A lifting platform slides 190 mm up and down between two steel walls. Design the pad that sets its side play at each of four corners.

The gap between platform and wall is nominally 6 mm, but both are weldments, so it varies. We want 1 mm of play left. The pad is held against the platform by an M12 screw, which carries on through a 30 mm guide shoe in an upright slot of the wall, 35 wide. The pad must bear on the wall to both sides of that slot.

Hard towing spreads the platform and presses one pad with up to 13.4 kN. Rain and grit get in, and nobody will grease it. We need 160 a year.

Unlubricated sliding on a steel wall, with grit about, calls for phosphor bronze. A round washer shape can be turned from bar and fits at any angle.

The slot sets the diameter. At 56, the pad overlaps the wall by 10.5 on each side of the 35 slot. Less the broken edge, the two bearing segments measure about 590 mm² together, so 13.4 kN presses them with 23 MPa, which is moderate for this bronze.

The pad is turned to 7. At assembly each one is faced to its own gap less 1 of play, so to 5 at the nominal 6, which is easier than correcting the frame. A pad turned to 5 would serve only where welding has left the gap tighter: a gap of 7 would leave it 2 of play instead of 1. At 7 it serves gaps up to 8. The faced side goes against the platform, so that the wall meets the broken edge. The 13.5 bore clears the M12 screw, which clamps the pad through the shoe, so it needs no fixing of its own. Edges are broken by 0.5 so that they don't scrape the wall.

The model, in CadQuery:

```python
"""Wear pad."""

import cadquery as cq

CLEAR = {4: 4.5, 5: 5.5, 6: 6.6, 8: 9, 10: 11, 12: 13.5, 14: 15.5, 16: 17.5}
WEAR_D = 56
WEAR_T = 7  # as turned; at assembly each pad is faced to its own gap less 1
EDGE = 0.5

result = (
    cq.Workplane("XY")
    .circle(WEAR_D / 2)
    .circle(CLEAR[12] / 2)
    .extrude(WEAR_T)
    .faces("<Z or >Z")
    .edges()
    .chamfer(EDGE)
)
```
